Input pinion for a planetary gearbox, carried on the end of an electric motor's shaft. The shaft end is 8.02 mm in diameter and 11 mm long, up to a 12 mm shoulder, which is the datum.

Three planets surround it: 14 teeth, module 1, 20°, shift 0.3, centres 16 mm from the axis, 1.3 to 11.3 mm in front of the shoulder. A turning carrier passes 11.5 mm in front of it. The fixed ring has 46 teeth and the stage must give 63/17.

The motor peaks at 2.5 N m, but a brake on the same shaft can put 3.2 N m through the gear. 2,430 rpm both ways, greased for life.

63/17 with a 46-tooth ring leaves no choice but 17 teeth. A profile shift of 0.25 sets the centre distance to 16 mm with these planets.

I make it a separate gear and not part of the shaft, so that it can be case-hardened 16MnCr5 while the shaft stays a plain steel. It is hobbed, hardened to 60 HRC and ground in the bore.

The bore is 8 mm, so the shaft end presses in with 0.02 mm and no key is needed. The roots stand on 15 mm, which leaves 3.5 mm of wall to hold that press. The braking torque puts 3.2 N m / (3 x 8.5 mm) = 125 N on each mesh.

At 11 mm long it fills the shaft end and stays 0.5 mm off the carrier. Both bore edges have 0.3 mm chamfers, so it starts straight under the press.

The part in build123d (millimetres):

```python
"""Motor sun."""

import math
from build123d import *

MODULE = 1
SUN_TEETH = 17
SUN_SHIFT = 0.25
BACKLASH = 0.08
SUN_W = 11
GEAR_EDGE = 0.3
SUN_BORE = 8
SUN_D = MODULE * (SUN_TEETH + 2 + 2 * SUN_SHIFT)


def polar(r, angle, centre=(0, 0)):
    return centre[0] + r * math.cos(math.radians(angle)), centre[1] + r * math.sin(math.radians(angle))


def gear_outline(teeth, shift, backlash, tip_d, foot_d=None):
    """Involute teeth of 20 degrees with one tooth on +x. Roots are round, or flat at foot_d."""
    alpha = math.radians(20)
    base, step = MODULE * teeth / 2 * math.cos(alpha), 360 / teeth
    involute = lambda a: math.tan(a) - a
    half = lambda r: math.degrees((math.pi / 2 + 2 * shift * math.tan(alpha) - backlash / MODULE) / teeth + involute(alpha) - involute(math.acos(base / r)))
    foot, tip, root = (foot_d / 2 if foot_d else base + 0.02), tip_d / 2, (foot_d / 2 if foot_d else MODULE * (teeth / 2 + shift - 1.25))
    flank_radii = (foot, 0.6 * foot + 0.4 * tip, tip)
    with BuildSketch() as sketch:
        with BuildLine():
            for at in (k * step for k in range(teeth)):
                ThreePointArc(*(polar(r, at - half(r)) for r in flank_radii))
                Line(polar(tip, at - half(tip)), polar(tip, at + half(tip)))
                ThreePointArc(*(polar(r, at + half(r)) for r in flank_radii[::-1]))
                ThreePointArc(polar(foot, at + half(foot)), polar(root, at + step / 2), polar(foot, at + step - half(foot)))
        make_face()
    return sketch.sketch


with BuildPart() as sun:
    extrude(gear_outline(SUN_TEETH, SUN_SHIFT, BACKLASH, SUN_D), SUN_W)
    Hole(SUN_BORE / 2)
    chamfer(sun.edges().filter_by(lambda edge: edge.is_closed), GEAR_EDGE)

result = sun.part
```
